Design the insulating carrier for two charging contacts at the back of a mobile robot, 120 a year. The contacts are metal bars, 60 × 10 × 3 mm, with countersunk M3 holes 20 mm to each side of the middle, and carry 29 V and 4.5 A. They lie level, centred 37.5 and 62.5 mm above the floor, with their outer faces 254.5 mm behind the robot's axis. The carrier sits inside a plastic bumper band of 249.5 mm inner and 252.5 mm outer radius, which has a 62 × 11 mm slot for each bar. There is room from 29 to 71.5 mm above the floor and 39 mm to each side; apart from fasteners, nothing may lie less than 243 mm from the axis. Backing into a wall at 0.2 m/s may press the bars inward with about 1.2 kN.

Inward force tries to push the carrier off the band, so the bond needs area. The body is 76 mm wide and 41 mm high, with a front of 249.3 mm radius that leaves a 0.2 mm glue line. Less the two slots and two screw holes, about 1,720 mm² is bonded: 1,200 / 1,720 = 0.7 MPa. That is only the mean: round the body's 234 mm outline the load is 5.1 N/mm, which peels the 3 mm band off the edges, and glue holds poorly on PA12. Glue alone can't be trusted with 1.2 kN, so two M4 × 14 button-head screws with washers and lock nuts hold the carrier too. Their 4.5 mm holes run through band and carrier, 50 mm above the floor and, on the band's outside, 34 mm to each side of the middle; the band's designer is asked for the two in the band. That is beyond the slots' ends: the 14 mm web between the slots would break under the heads. The holes point at the robot's axis, so that the heads lie flat on the round band, nearly 2 mm short of the bars' faces, and the nuts have seats square to them in the carrier's back. The 600 N under each 7.6 mm head presses on the band with about 20 MPa, half of what ABS bears. A bare nut could press on the PA12 with over 50 MPa; a 9 mm washer makes that 13. A 72 mm body would leave the washers overhanging by 1.6 mm. How well the 3 mm band stands the bending round the heads, and the carrier's 3.3 mm that round the washers, is still open: press the bars of a first piece with 1.2 kN.

- **Pads:** two flat pads, 60 × 10 mm, pass through the slots with 1 mm to spare at each end and 0.5 mm above and below. Their faces lie at 251.5 mm, so the 3 mm bars end at 254.5.
- **Insulation:** 15 mm of plastic separates the bars. The M4 heads stay more than 4 mm from both.
- **Fastening:** four 3.4 mm holes run through to a flat back at 243 mm, where lock nuts seat squarely. The same screws can take the leads.

PA12 insulates, and printing makes the curved front and stepped pads without a tool at 120 a year. It is dyed black to match the band.

The part in CadQuery (millimetres):

```python
"""Contact block."""

import cadquery as cq

CLEAR = {2.5: 2.9, 3: 3.4, 4: 4.5, 5: 5.5, 6: 6.6}
BOND = 0.2  # glue line
WALL = 3
BASE_R = 252.5
BAND_TOP = 74
BAND_INNER = BASE_R - WALL
CONTACT_W = 60
CONTACT_H = 10
CONTACT_Y = 251.5
CONTACT_BACK = 243
CONTACT_ZS = (37.5, 62.5)
CONTACT_SCREW_X = 20
BAND_SCREW_ANGLE = 7.74  # 34 mm aside on the band's outside
BAND_SCREW_Z = 50
NUT_SEAT_D = 11  # for a 9 mm washer
NUT_SEAT_R = 246  # from the robot's axis


# insulates and carries the two charging contacts
slab = cq.Workplane("XY", origin=(0, CONTACT_BACK, 0)).box(
    CONTACT_W + 16, BASE_R - CONTACT_BACK, BAND_TOP, centered=(True, False, False)
)
part = (
    cq.Workplane("XY", origin=(0, 0, CONTACT_ZS[0] - 8))
    .circle(BAND_INNER - BOND)
    .extrude(CONTACT_ZS[1] - CONTACT_ZS[0] + 16)
    .intersect(slab)
)

pads = (
    cq.Workplane("XZ", origin=(0, CONTACT_Y, 0))
    .pushPoints([(0, z) for z in CONTACT_ZS])
    .rect(CONTACT_W, CONTACT_H)
    .extrude(CONTACT_Y - CONTACT_BACK)
    .edges("|Y")
    .fillet(2)
)
part = part.union(pads)

contact_screws = (
    cq.Workplane("XZ", origin=(0, CONTACT_Y, 0))
    .pushPoints([(s * CONTACT_SCREW_X, z) for s in (-1, 1) for z in CONTACT_ZS])
    .circle(CLEAR[3] / 2)
    .extrude(10)
)
part = part.cut(contact_screws)

# M4 screws through the band, and the seats of their washers and nuts
for d, r in ((CLEAR[4], BASE_R), (NUT_SEAT_D, NUT_SEAT_R)):
    bore = cq.Workplane("XZ", origin=(0, r, BAND_SCREW_Z)).circle(d / 2).extrude(12)
    for s in (-1, 1):
        part = part.cut(bore.rotate((0, 0, 0), (0, 0, 1), s * BAND_SCREW_ANGLE))

result = part
```
